Each screw drive in a robot hand has a sliding rod that must not rotate. One small part should stop it, and should also locate the drive's housing on the hand's frame.

Datum: the housing's seat round the hole; the frame lies on it, or in one of the five drives 0.3 mm further out. The rod's axis lies 6.8 mm inside the housing, parallel to that plane, in a 7 mm bore. The rod has a closed keyway 2.6 mm wide; its floor comes to 4.45 mm from the datum. A 2.48 mm hole leads from the datum into the bore. On the other side the frame is 3 mm thick, with a 4.02 mm hole on the same axis.

The rod pushes sideways on the part with up to 48 N as the screw turns. If the drive runs to the end of its travel, the keyway's end hits with up to 350 N.

2,000 a year, greased, indoors.

Both jobs lie on one axis, so a headed pin does them: the shank is the key and the head is the housing's pilot. It is turned from 303 stainless.

The shank is 2.5 mm, pressed into the 2.48 mm hole until the head stops it. That sets its depth without a gauge: 4.35 mm long, it ends 0.1 mm above the keyway's floor and cannot rub there.

Only about 1 mm stands free in the bore. Even 350 N at the end of travel shears the shank at just 71 MPa (350 N / 4.9 mm²).

The head is 4 mm across for the frame's 4.02 mm hole, and 2.5 mm high, so it stays below the frame's far face. A 0.3 mm chamfer leads it in, and a 0.2 mm chamfer on the shank's tip starts the press.

CAD program (build123d, mm):

```python
"""Key pin."""

from build123d import *

PIN_D = 2.5
DRIVE_Y = 6.8
KEY_HEAD = (4, 2.5)
KEY_GAP = 0.1
KEYWAY_FLOOR = 2.35
LEAD_IN = 0.3


def outline(points, plane=Plane.XY, radius=0):
    with BuildSketch(plane) as sketch:
        with BuildLine():
            Polyline(*points, close=True)
        make_face()
        if radius:
            fillet(sketch.vertices(), radius)
    return sketch.sketch


KEY_L = DRIVE_Y - KEYWAY_FLOOR - KEY_GAP
KEY_PROFILE = [(0, -KEY_L), (PIN_D / 2 - 0.2, -KEY_L), (PIN_D / 2, 0.2 - KEY_L), (PIN_D / 2, 0), (KEY_HEAD[0] / 2, 0), (KEY_HEAD[0] / 2, KEY_HEAD[1] - LEAD_IN),
               (KEY_HEAD[0] / 2 - LEAD_IN, KEY_HEAD[1]), (0, KEY_HEAD[1])]

with BuildPart() as key:
    revolve(outline(KEY_PROFILE, Plane.XZ), Axis.Z)

result = key.part
```
